We need the deck that carries an engine and a pump, about 55 kg together, on four rubber feet in an open truck. Measured from the centre of its top face, x across and y along, it takes M10 engine bolts at x −73 and 30, y 89 and 285; M8 pump rail bolts at x ±81, y −67 and −181; M8 bracket bolts at x 0, y −175 and −200; and M6 guard screws at x 113, y −150 and 40. The feet are 64 mm across, held by M8 bolts at x ±145, y ±282, and their tops lie 33 mm below the top face. Bolt ends hang 20 mm below that face, and the belts pull engine and pump together with at least 670 N. We build 1,000 a year.

One piece of 4 mm S235 steel does the whole job, laser cut, bent and powder coated against the wet. The long sides step down from the 254 mm wide deck to low flanges that sit on the feet. This gives the bolt ends their room, and the two upright steps stiffen the deck along the line of the belt pull.

The ends turn down as aprons 28 mm deep, cut back to 17 mm over the middle 194 mm. That still leaves enough flange to lie on the press brake's die. The aprons are 8 mm narrower than the deck at each side, so their bends stay clear of the side bends. All inside radii are 4 mm, one thickness.

Bolt holes have 1 mm of clearance, and those for the guard 0.6 mm. The guard holes end under 3 mm from a bend, so they are drilled after bending. There are also three spare 6 mm holes and two spare slots.

The model, in CadQuery:

```python
"""Base. The origin lies on the ground under the feet, 71 mm below the centre of the deck's top face; z points up."""

import cadquery as cq

FOOT_H = 38
FOOT_X = 145
FOOT_Y = 282
BASE_T, DECK_Z, DECK_X, FLANGE_X, BASE_Y = 4, 71, 127, 159, 302
APRON_H, NOTCH_X = 28, 97
NOTCH_H = 11  # leaves the apron enough flange to lie on the die
SPARE_HOLES, SPARE_SLOTS = [(-107, -185), (-107, -221), (-84, 12)], [(5, -221), (33, -221)]
FEET = [(i * FOOT_X, j * FOOT_Y) for j in (-1, 1) for i in (-1, 1)]
ENGINE_Y = 171
ENGINE_BOLTS = [(x, y) for x in (-73, 30) for y in (-82, 114)]
RAIL_Y = -124
RAIL_BOLT_X = 81
RAIL_BOLT_Y = 57
BRACKET_Y = -210
BRACKET_HOLES = (10, 35)
TRAY_SCREWS = [(113, -150), (113, 40)]


def bends(body, corners, r):
    """Rounds the lengthwise edges at the (x, z) corners on both sides."""
    return (
        body.edges("|Y")
        .filter(lambda e: any(abs(abs(e.Center().x) - x) < 0.1 and abs(e.Center().z - z) < 0.1 for x, z in corners))
        .fillet(r)
    )


t = BASE_T

# deck, webs and foot flanges, with inside bend radii of one thickness
side = [
    (DECK_X, DECK_Z),
    (DECK_X, FOOT_H + t),
    (FLANGE_X, FOOT_H + t),
    (FLANGE_X, FOOT_H),
    (DECK_X - t, FOOT_H),
    (DECK_X - t, DECK_Z - t),
]
base = cq.Workplane("XZ").polyline(side + [(-x, z) for x, z in side[::-1]]).close().extrude(BASE_Y, both=True)
base = bends(base, [(DECK_X, FOOT_H + t), (DECK_X - t, DECK_Z - t)], t)
base = bends(base, [(DECK_X, DECK_Z), (DECK_X - t, FOOT_H)], 2 * t)
base = base.edges("|Z and (>X or <X)").fillet(5)

# notched aprons at both ends
end = BASE_Y + 2 * t
apron = (
    cq.Workplane("YZ", origin=(2 * t - DECK_X, 0, 0))
    .polyline([
        (BASE_Y - t, DECK_Z),
        (end, DECK_Z),
        (end, DECK_Z - APRON_H),
        (end - t, DECK_Z - APRON_H),
        (end - t, DECK_Z - t),
        (BASE_Y - t, DECK_Z - t),
    ])
    .close()
    .extrude(2 * DECK_X - 4 * t)
)
apron = apron.edges(cq.selectors.NearestToPointSelector((0, end - t, DECK_Z - t))).fillet(t)
apron = apron.edges(cq.selectors.NearestToPointSelector((0, end, DECK_Z))).fillet(2 * t)
notch = (
    cq.Workplane("XY")
    .box(2 * NOTCH_X, 2 * t, DECK_Z - APRON_H + NOTCH_H - FOOT_H, centered=(True, True, False))
    .edges("|Y")
    .fillet(3)
    .translate((0, end - t / 2, FOOT_H))
)
apron = apron.cut(notch)
base = base.union(apron).union(apron.mirror("XZ"))

# holes in the flanges and the deck
feet = cq.Workplane("XY", origin=(0, 0, FOOT_H + t)).pushPoints(FEET).circle(9 / 2).extrude(-t)
base = base.cut(feet)
deck_holes = [
    (9, [(0, BRACKET_Y + y) for y in BRACKET_HOLES]),
    (9, [(i * RAIL_BOLT_X, RAIL_Y + j * RAIL_BOLT_Y) for i in (-1, 1) for j in (-1, 1)]),
    (11, [(x, ENGINE_Y + y) for x, y in ENGINE_BOLTS]),
    (6, SPARE_HOLES),
    (6.6, TRAY_SCREWS),
]
deck = cq.Workplane("XY", origin=(0, 0, DECK_Z))
for d, places in deck_holes:
    base = base.cut(deck.pushPoints(places).circle(d / 2).extrude(-t))
base = base.cut(deck.pushPoints(SPARE_SLOTS).slot2D(16, 8).extrude(-t))

result = base
```
